A fatigue tester's cradle has an opening in the middle of its front, where a measuring head enters. This part is the wall to the left of it. Datum: the machine's mid-plane and the wall's foot.

- The foot stands on a base plate and is held by M8 screws from below, at 103 and 202 mm left, which reach 25 mm up. The base ends 228.5 mm left.
- A cross-member's end, with an M8 thread, meets the inner face 175 mm left and 55 mm up.
- A bracket outside pulls on a flanged M6 insert for an 8 mm hole, 176 mm left and 103 mm up.
- The measuring head is 140 mm wide, centred on the mid-plane.
- Behind the wall a drum sweeps a radius of 197 mm about a level axis, 184.5 mm behind the row of foot screws and 294 mm up.
- Saline splashes; 30 a year.

Splashes and light loads point to HDPE, routed from 25 mm plate and then drilled and tapped in its foot. That thickness leaves 8.5 mm of plastic either side of an M8 thread, and the threads are 27 mm deep because the material is soft.

The inner edge stops 78 mm from the mid-plane, 8 mm clear of the measuring head. The wall must clear the drum. At 188 mm, the inner top edge lies √(172² + 106²) = 202 mm from its axis, 5 mm outside its sweep.

The cross-member's screw sits in a 14 mm counterbore, 9 mm deep. The insert's hole goes right through, so its flange can bear on the inner face and the bracket pulls it tighter. The top edge is hollowed to a 197 mm radius toward the opening, and edges above the foot are rounded to 3 mm. There is also a 9 mm dimple in the outer face.

CAD program (CadQuery, mm):

```python
"""Left front plate. Lies on its inner face at z = 0, with its foot on y = 0 and the machine's mid-plane at x = 0; left is -x."""

import cadquery as cq

PITCH = {3: 0.5, 4: 0.7, 5: 0.8, 6: 1, 8: 1.25}
CLEARANCE = {3: 3.4, 4: 4.5, 5: 5.5, 6: 6.6, 8: 9}
COUNTERBORE = {6: 11, 8: 14}
TAP_DRILL = {3: 2.5, 4: 3.3, 6: 5, 8: 6.8}
CRADLE_W = 457
CRADLE_H = 207
BASE_T, WALL_T = 19, 25
WALL_H = CRADLE_H - BASE_T
WALL_CORNER, WALL_EDGE = 8, 3
FRONT_GAP = 156  # the way in for a laser micrometer
SCOOP_R, SCOOP_H = 197, 336  # the hollow in the walls' top edges, and the height of its centre
BASE_SCREW_X = (103, 202)
SUPPORT_X, SUPPORT_SCREW_H = 175, 74
INSERT_X, INSERT_H, INSERT_HOLE = 176, 122, 8
DIMPLE_X, DIMPLE_H, DIMPLE_D, DIMPLE_DEPTH = 163, 138, 9, 5
CRADLE_SINK = 9
CRADLE_THREAD = 27


def drill_depth(size, depth):
    return depth + 3 * PITCH[size]


scoop = cq.Workplane("XY").center(0, SCOOP_H - BASE_T).circle(SCOOP_R).extrude(WALL_T)

wall = (
    cq.Workplane("XY")
    .box((CRADLE_W - FRONT_GAP) / 2, WALL_H, WALL_T, centered=False)
    .translate((-CRADLE_W / 2, 0, 0))
    .edges("|Z and <X and >Y")
    .fillet(WALL_CORNER)
    .cut(scoop)
)
wall = (
    wall.edges("|Z")
    .filter(lambda e: e.Center().y > 1 and e.Center().x > -SUPPORT_X)
    .fillet(WALL_CORNER / 2)
)
wall = wall.faces("|Z").edges("not <Y").fillet(WALL_EDGE)

# holes in the outer face
wall = (
    wall.copyWorkplane(cq.Workplane("XY", origin=(0, 0, WALL_T)))
    .pushPoints([(-SUPPORT_X, SUPPORT_SCREW_H - BASE_T)])
    .cboreHole(CLEARANCE[8], COUNTERBORE[8], CRADLE_SINK)
    .pushPoints([(-INSERT_X, INSERT_H - BASE_T)])
    .hole(INSERT_HOLE)
    .pushPoints([(-DIMPLE_X, DIMPLE_H - BASE_T)])
    .hole(DIMPLE_D, DIMPLE_DEPTH)
)

# tapped holes in the foot
base_screws = [(-x, 0) for x in BASE_SCREW_X]
wall = (
    wall.copyWorkplane(cq.Workplane("XZ", origin=(0, 0, WALL_T / 2)))
    .pushPoints(base_screws)
    .hole(8, CRADLE_THREAD)
    .pushPoints(base_screws)
    .hole(TAP_DRILL[8], drill_depth(8, CRADLE_THREAD))
)

result = wall
```
